- An air piston that turns a pinion: 600 a year.
- Datum: the pinion's axis, with the piston at mid-travel. Travel ±13.3 mm.
- Bore 18 mm, its axis 15 mm from the pinion's. The pinion has 16 teeth, module 1, 20°.
- The bore is open to the pinion's room for 8.9 mm each side of the datum. No seal may cross this window, in use or at assembly; no guide ring in use.
- The piston enters from the stop end. The far end stays open for fitting parts.
- Stop end: an absorber's nose, 8.4 mm across and 1.25 mm off the bore's axis toward the pinion, meets the piston 46.3 mm from the datum. Far end: a fixed plate at 47 mm.
- Carries two lip seals 15 x 18 x 2, two split guide rings 18 x 15.6 x 2.4 and, at the far end, a ring magnet 13 x 6.1 x 2 under a retainer with a 6.1 mm hole, 4.4 long, which a push-on ring for a plain 6 mm shaft holds.
- A jig must hold it from the stop end, with its teeth facing the pinion.
- Air 0.6 MPa, or 153 N; at a stop, a second piston's push through the pinion adds as much.

Most of the piston is round, so it is turned from 303 stainless, which cuts freely and does not rust in damp air. The flat and the teeth are cut afterwards.

The body is 17.6 mm, 0.2 mm clear of the bore all round, and only the guide rings and seals touch. Their grooves start 22.5 mm from the middle. At full travel they are still 9.2 mm from the pinion's axis, just outside the 8.9 mm window. The seals sit further out, at 26 mm.

The stop end is a solid land. At the far end the seal's seat is open and a 6 mm spigot follows. The second seal, the magnet, the retainer and its push-on ring go on there once the piston is in the bore, so no seal crosses the window.

Thirteen tooth gaps cover 19.9 mm each side of the middle, 6.6 mm more than the travel. The overall length of 66 mm follows from the stop. A small flat at the stop end, 6 mm off the axis, gives the jig its grip and lies outside the absorber's nose.

The part in OpenSCAD (millimetres):

```openscad
// Rack piston. z runs along its axis, from its middle toward the far end; the teeth face +x, where the pinion's axis lies at x = 15.

$fn = 96;
eps = 0.01;

LEAD = 0.3;
BORE_Y = 15;
GEAR_MODULE = 1;
GEAR_TEETH = 16;
PITCH_R = GEAR_MODULE * GEAR_TEETH / 2;
// teeth and flat reach beyond the longest stroke
RACK_D = 17.6;
RACK_HALF = 33;
RACK_FLAT_HALF = 21.5;
RACK_GAPS = 13;
// on the striking end, parallel to the teeth: the timing jig holds the rack by it
SETTING_FLAT_X = 6;
SETTING_FLAT_L = 2;
RACK_PITCH_LINE = BORE_Y - PITCH_R;
RACK_TIPS = RACK_PITCH_LINE + 0.8 * GEAR_MODULE;
WEAR_AT = 22.5;
WEAR_W = 2.5;
WEAR_ROOT_D = 15.6;
// a U-cup at each end, its lips toward that end's air
RACK_SEAL_AT = 26;
RACK_SEAL_W = 2.6;
RACK_SEAL_ROOT_D = 15;
SPIGOT_D = 6;
SPIGOT_AT = RACK_SEAL_AT + RACK_SEAL_W;

// Tooth gaps along z, open toward +x.
module rack_gaps(pitch, pitch_line, count, width) {
    deep = -1.25 * pitch;
    high = 1.2 * pitch;
    half_deep = PI * pitch / 4 + deep * tan(20);
    half_high = PI * pitch / 4 + high * tan(20);
    rotate([90, 0, 0])
        linear_extrude(width, center = true)
            for (i = [0 : count - 1])
                translate([pitch_line, (i - (count - 1) / 2) * PI * pitch])
                    polygon([[deep, -half_deep], [high, -half_high],
                             [high, half_high], [deep, half_deep]]);
}

r = RACK_D / 2;

function groove(root_d, a, b) = [[r, a], [root_d / 2, a], [root_d / 2, b], [r, b]];

profile = concat(
    [[0, -RACK_HALF], [r - 0.5, -RACK_HALF], [r, 0.5 - RACK_HALF]],
    groove(RACK_SEAL_ROOT_D, -SPIGOT_AT, -RACK_SEAL_AT),
    groove(WEAR_ROOT_D, -WEAR_AT - WEAR_W, -WEAR_AT),
    groove(WEAR_ROOT_D, WEAR_AT, WEAR_AT + WEAR_W),
    [[r, RACK_SEAL_AT], [RACK_SEAL_ROOT_D / 2, RACK_SEAL_AT],
     [RACK_SEAL_ROOT_D / 2, SPIGOT_AT - LEAD], [RACK_SEAL_ROOT_D / 2 - LEAD, SPIGOT_AT],
     [SPIGOT_D / 2, SPIGOT_AT], [SPIGOT_D / 2, RACK_HALF - LEAD],
     [SPIGOT_D / 2 - LEAD, RACK_HALF], [0, RACK_HALF]]
);

difference() {
    rotate_extrude() polygon(profile);

    translate([RACK_TIPS, -RACK_D / 2, -RACK_FLAT_HALF])
        cube([r, RACK_D, 2 * RACK_FLAT_HALF]);

    translate([SETTING_FLAT_X, -RACK_D / 2, -RACK_HALF - eps])
        cube([r, RACK_D, SETTING_FLAT_L + eps]);

    rack_gaps(GEAR_MODULE, RACK_PITCH_LINE, RACK_GAPS, 2 * r);
}
```
